Small parts climb out of a vibrating bowl on a spiral made of quarter turns, clockwise seen from above. Design the lowest quarter, where they leave the floor and start to climb.

The bowl's wall is a cylinder of 130 mm inside radius. Its floor is a shallow cone that falls outward by 7 mm in 110. The next quarter continues the path from radius 110 to the wall, and its lower end meets yours 7 mm above the floor end, measured at radius 110. Among the parts are rings 2 mm thick and headed pins whose heads are only 1 mm thick. They slide; nothing lifts them over a step.

The bowl twists by up to 0.2° each way at 100 Hz, and the parts rub all day. The bowl is stainless steel. We need 24 a year.

A true helix would have to be formed. A flat quarter ring, tilted about its upper end, climbs the same 7 mm at radius 110 and can be laser cut. The tilt is asin(7/110) = 3.6°. At the foot it equals the slope of the cone, so the edge lies along the floor across its whole width.

The ring runs from radius 110 to 129.96. Tilted, it stands at most 0.3 mm off the wall at its upper face and 0.4 mm at its underside, which the weld closes. Each end stops 0.3 mm short of the quarter line.

The sheet is 2 mm stainless steel 304, to weld to the bowl and stand the rubbing. A 2 mm edge would stop every part, so the foot is ground to a ramp: 0.3 mm thick at the edge, rising at 10° to full thickness after 9.6 mm. With 0.2 mm of gap under it for fitting, a step of 0.5 mm would be left, and a part that only slides would stop at it, however thick its head. So a weld bead fills the step along the whole foot, and is ground to carry the 10° ramp down to the floor, 0.5/tan 10° = 2.8 mm further. This is done before the quarters above are welded in, while a grinder still reaches the foot. The surface keeps the sheet's dull mill finish: friction drives the parts up the slope, and a polish would lessen it.

The part in build123d (millimetres):

```python
"""Large first flight."""

from collections import namedtuple
from math import radians, tan
from build123d import *

Frame = namedtuple("Frame", "x y length width bottom top tube bays", defaults=[1])
LEFT_TABLE = Frame(-665, 790, 580, 425, 55, 700, 40)
TOP_T = 10
Feeder = namedtuple("Feeder", "name hand table base_d cover_d leaf_w waist pot rim_h tongue")
LARGE = Feeder("Large", 1, LEFT_TABLE.top + TOP_T, 220, 196, 50, 20.5, 130, 34, 110)
BOWL_T = 2
FLIGHT_W = 20
FLIGHT_SEAM, FLIGHT_BEVEL = 0.3, (0.3, 10)  # the lowest starts with an edge so thick, at this angle; its weld is ground to carry the ramp down to the floor
feeder = LARGE
lowest = True

edge, angle = FLIGHT_BEVEL
with BuildPart() as flight:
    with BuildSketch():
        Circle(feeder.pot - 0.04)
        Circle(feeder.pot - FLIGHT_W, mode=Mode.SUBTRACT)
        with Locations((FLIGHT_SEAM + feeder.pot / 2, feeder.hand * (FLIGHT_SEAM + feeder.pot / 2))):
            Rectangle(feeder.pot, feeder.pot, mode=Mode.INTERSECT)
    extrude(amount=BOWL_T)
    if lowest:
        with BuildSketch(Plane.XZ):
            Polygon((FLIGHT_SEAM, edge), (FLIGHT_SEAM + (BOWL_T - edge) / tan(radians(angle)), BOWL_T), (FLIGHT_SEAM, BOWL_T), align=None)
        extrude(amount=feeder.pot, both=True, mode=Mode.SUBTRACT)

result = flight.part
```
